We need a block under each side rail of a tracked cleaning robot, to steady the plate that carries a whole track. The rail is a hollow 20 x 40 mm aluminium profile, standing upright, with 1.6 mm walls and corners rounded to 2 mm; it may be drilled from above and sleeved. Datum: the middle of the rail's underside.

The track plate lies flush against the rail's outer face, 10 mm from the datum. Two M6 bolts come through it, 42 mm to the front and rear and 12 mm below the datum, and must find their threads in your part. A box wall lies flush with the rail's inner face. You may go 28 mm down and 70 mm each way along the rail.

With the robot's whole weight on one track, the plate's two bolts pull the block sideways, away from the box wall, with about 570 N in all. It works outdoors and wet. We build 600 a year.

The plate and the box wall leave exactly the rail's 20 mm, so 20 mm square 6061 bar fits without milling. It is sawn to 100 mm, then drilled and tapped in a jig.

Two M6 threads run right through the width at ±42 mm, which leaves 5 mm of metal beyond each.

Four M4 threads in the top, at ±10 and ±30 mm, take long screws down through the rail. The 570 N acts 12 mm below the rail and tries to roll the block: 570 × 12 = 6.8 N m. The rail's rounded corners leave 8 mm from the screws to the edge of its flat underside, where the block bears. Over these 8 mm that is 855 N, or 214 N a screw, which is light for M4. The threads are 12 mm long, since they are cut in aluminium. The outer M4 holes stay 7 mm clear of the M6 ones.

CAD program (FreeCAD, mm):

```python
"""Saddle."""

import FreeCAD as App
import Part
from FreeCAD import Vector

ENDS = (-1, 1)  # front, rear
PITCH = {3: 0.5, 4: 0.7, 5: 0.8, 6: 1, 8: 1.25}
FRAME_Z = 88
BAR_W = 20
BAR_H = 40
FRAME_LOW = FRAME_Z - BAR_H / 2
SADDLE_SCREWS = (-30, -10, 10, 30)
SADDLE_L, SADDLE_H, SADDLE_BOLT_Y, SADDLE_BOLT_Z = 100, 20, 42, 56
X = Vector(1, 0, 0)
Z = Vector(0, 0, 1)


def tapped(at, along, size, length, through=False):
    """Tools for a tapped hole; a blind one ends in the drill's point."""
    thread = Part.makeCylinder(size / 2, length, at, along)
    if through:
        return [thread]
    r = round(size - PITCH[size] + 0.01, 1) / 2
    depth = round(length + 3 * PITCH[size], 1)
    drill = Part.makeCylinder(r, depth, at, along)
    point = Part.makeCone(r, 0, 0.6 * r, at + along * depth, along)
    return [thread, drill, point]


def make_saddle():
    """Hangs under the rail and takes the track plate's lower bolts."""
    saddle = Part.makeBox(BAR_W, SADDLE_L, SADDLE_H, Vector(-BAR_W / 2, -SADDLE_L / 2, -SADDLE_H))
    holes = []
    for y in SADDLE_SCREWS:
        holes += tapped(Vector(0, y, 0), -Z, 4, 12)
    for e in ENDS:
        holes += tapped(Vector(BAR_W / 2, e * SADDLE_BOLT_Y, SADDLE_BOLT_Z - FRAME_LOW), -X, 6, BAR_W, True)
    for hole in holes:
        saddle = saddle.cut(hole)
    return saddle


result = make_saddle()
Part.show(result)
```
